The shaft carries the rope drum of a hand hoist, and the hand lever's yoke pivots on its ends. Measure z from the frame's middle plane.

- Drum: 15 mm bore from z = -34.5 to z = 34.5. It must turn with the shaft. A 5 mm cross hole through its barrel at z = -8 is there for the connection.
- Frame: two plain bushes, 15 mm bore, each carrying over 8 mm from |z| = 35 to 43.
- Yoke: two reamed 15 mm eyes, from |z| = 44.3 to 53.
- Loads: up to 5.3 kN on one bush, and up to 3.5 kN from one yoke eye.
- It is pushed in from the +z side through all five bores. The fitter then has to find the drum's cross hole blind.
- Slow oscillation, wet, occasional oil.
- One per hoist, 5,000 a year.

Five bores in line call for one plain diameter.

- **Diameter:** 14.96 mm, 0.04 mm under the reamed bores. The bush pressure is 5,300 / (15 × 8) = 44 MPa.
- **Bending:** it is greatest at the drum's end face, 14.15 mm inside the middle of a yoke eye and 4.5 mm inside the middle of the bush. With both loads pushing the same way, (3,500 × 14.15 + 5,300 × 4.5) / 329 gives about 220 MPa. 42CrMo4 bar, sold quenched and tempered, carries that, so no hardening step is needed.
- **Length:** 109 mm, so each end stands 1.5 mm past the yoke.
- **Cross hole:** 5 mm at z = -8, inside the drum, where the barrel backs the shaft.
- **Leading end:** a 1.5 mm chamfer finds each bore in turn. A slot 1.5 mm wide across this end is square to the cross hole, so the fitter can turn the hole into line from outside.
- **Other end:** a 0.5 mm chamfer and a centre hole.

It is turned, then cross-drilled and slotted in one set-up, and phosphated to hold oil.

The model, in CadQuery:

```python
"""Drum shaft."""

import cadquery as cq

PLAY = 0.04  # off a shaft that runs in a reamed hole
END_CHAMFER = 0.5
FRAME_HALF = 43
SHAFT_D, SHAFT_HALF, SHAFT_LEAD, SHAFT_SLOT = 15, FRAME_HALF + 11.5, 1.5, 1.5
DRUM_PIN_D = 5
DRUM_PIN_Z = -8


def shaft(d, start, end, lead=END_CHAMFER):
    """A turned shaft with chamfered ends."""
    return (
        cq.Workplane("XY", origin=(0, 0, start))
        .circle((d - PLAY) / 2)
        .extrude(end - start)
        .faces("<Z").edges().chamfer(lead)
        .faces(">Z").edges().chamfer(END_CHAMFER)
    )


pin = shaft(SHAFT_D, -SHAFT_HALF, SHAFT_HALF, lead=SHAFT_LEAD)

# square to the cross hole, to line it up by
slot = cq.Workplane("XY", origin=(0, 0, -SHAFT_HALF)).box(SHAFT_SLOT, SHAFT_D, 2 * SHAFT_SLOT)

cross_hole = (
    cq.Workplane("YZ", origin=(0, 0, DRUM_PIN_Z))
    .circle(DRUM_PIN_D / 2)
    .extrude(SHAFT_D, both=True)
)

# centre hole
centre_hole = (
    cq.Workplane("XZ")
    .polyline([(0, SHAFT_HALF - 1.5), (1.5, SHAFT_HALF), (0, SHAFT_HALF)])
    .close()
    .revolve(360, (0, 0, 0), (0, 1, 0))
)

result = pin.cut(slot).cut(cross_hole).cut(centre_hole)
```
